A hose mast, a 60 × 60 mm steel tube with 3 mm walls, is bolted flat against a machine's beam. Tightening the bolts would crush the tube. This part prevents that.

- The bolts are M12 with 18 mm heads. They pass right through the mast into threads in the beam.
- Each is tightened to 25 kN.
- The mast's holes can be cut to suit this part, which stays in the mast for good.
- The mast's back must still lie flat on the beam.
- The hoses tug at the mast all day as the machine travels, so the joint must not settle.
- 24 a year.

The bolt's force needs a solid path from its head to the beam, past the thin walls. A length of S235 tube, 20 mm outside and 13 mm bore, gives that: 181 mm² under 25 kN is 138 MPa, so it doesn't yield and the joint keeps its tension.

It is 60 mm long, the mast's full depth, so both ends are flush with the walls, to which it is welded. The welds at both ends have to be dressed flat: the back one for the beam, and the front one because the screw head comes within 1 mm of the sleeve's edge and would otherwise stand on the bead. The 18 mm screw head then sits wholly on the sleeve's end. The bore leaves half a millimetre a side round the M12 bolt, for small errors between mast and beam.

Sawing to length is the only work on it before it is welded in.

The model, in CadQuery:

```python
"""Mast sleeve."""

import cadquery as cq

MAST_W = 60
MAST_SLEEVE = (13, 20)


def make_ring(bore, outside, width):
    return cq.Workplane("XY").circle(outside / 2).circle(bore / 2).extrude(width)


result = make_ring(*MAST_SLEEVE, MAST_W)
```
